A mobile robot backs on to a charging dock. Its contact block needs a firm upright support at the robot's rear edge. All positions are from the middle of the block's back face.

- Carry the block, 150 mm wide and 54 mm high, by two M5 screws at 66 mm left and right. They reach 6 mm past its back.
- Stand on a steel base plate whose top lies 48 mm below.
- Leave the block's four terminals free. They come through at 33 mm left and right, 10.5 mm up and down, with 12 mm washers, and get cable lugs from behind.
- Take the push of the empty robot against a jammed dock: 600 N, level, at the middle.
- Dry indoor use; 500 a year.

The block needs a flat back and a stiff foot, so one upright plate welded along its lower edge does the job. I laser-cut it from 6 mm S355, which welds to the base plate and is powder coated with it.

It is as wide as the block, 150 mm, and ends level with its top. The 600 N push bends the foot: 600 x 48 / (150 x 6² / 6) = 32 MPa. An 84 x 40 mm window clears the terminal washers by 3 mm or more at every side and lets a tool reach the lugs. Beside it 66 mm of plate is left, and at the window's lower edge the stress is 600 x 20 / 396 = 30 MPa, so the window costs no strength that matters.

The two M5 threads use the full 6 mm that the screws reach. They are tapped after welding, so that heat and spatter can't spoil them.

CAD program (CadQuery, mm):

```python
"""Contact plate, drawn lying flat: Y is up and Z points to the dock. The origin is the middle of the block's back face."""

import cadquery as cq

CLEARANCE = 25  # floor to underside
CONTACT_Z = 79
BASE_T = 6
BASE_Z = CLEARANCE + BASE_T
RIB_T = 6
BLOCK = (150, 54, 13.5)
BLOCK_BOLTS = 132
TERMINAL_WINDOW = (84, 40)


w, h, _ = BLOCK
bottom = BASE_Z - CONTACT_Z

window = cq.Workplane("XY").rect(*TERMINAL_WINDOW).extrude(-RIB_T).edges("|Z").fillet(4)
bolts = cq.Workplane("XY").rarray(BLOCK_BOLTS, 1, 2, 1).circle(5 / 2).extrude(-RIB_T)

plate = (
    cq.Workplane("XY")
    .center(0, (h / 2 + bottom) / 2)
    .rect(w, h / 2 - bottom)
    .extrude(-RIB_T)
    .edges("|Z and >Y")
    .fillet(5)
    .cut(window)
    .cut(bolts)
)

result = plate
```
